Two 6001 bearings, 12 × 28 × 8 mm, carry the shaft of a drone's rotor motor. Their facing sides are 13 mm apart. An M5 screw in the shaft's end clamps both inner rings against the rotor, and this part must carry that clamping force, about 3 kN, from one inner ring to the other.

The shaft is 12 mm in diameter. The inner rings are 17.1 mm outside, with shields beyond them that must not be touched. A spring washer with a 23 mm bore presses on the upper outer ring. The housing between the bearings has a 24 mm bore and stands still, while our part turns with the shaft at up to 4,000 rpm. Uneven end faces would tilt the rings. We build 240 motors a year.

The length is given by the bearings: 13 mm, with both ends flat and parallel so that the rings aren't forced out of line. A plain turned tube is enough. Drilling, reaming and turning in one chucking keep bore and outside true to each other, which matters at 4,000 rpm.

The outside is 15 mm. It stays inside the 17.1 mm inner rings, so it can't rub on the shields, and leaves 4.5 mm to the still housing. The bore is 12.1 mm, which slides over the shaft without leaving the part noticeably off centre.

The ring between them has an area of 62 mm². Under 3 kN it sees 49 MPa, so aluminium 6061-T6 is strong enough at about a third of steel's weight.

CAD program (CadQuery, mm):

```python
"""Bearing spacer."""

import cadquery as cq

RING_TO = 29
BEARING_BORE = 12
BEARING_W = 8
BEARINGS_Z = (0, RING_TO - BEARING_W)
SPACER_BORE, SPACER_L = BEARING_BORE + 0.1, BEARINGS_Z[1] - BEARINGS_Z[0] - BEARING_W
BELL_NOSE_D = 15


def make_washer(bore, d, t):
    return cq.Workplane("XY").circle(d / 2).circle(bore / 2).extrude(t)


def make_bearing_spacer():
    return make_washer(SPACER_BORE, BELL_NOSE_D, SPACER_L)


result = make_bearing_spacer()
```
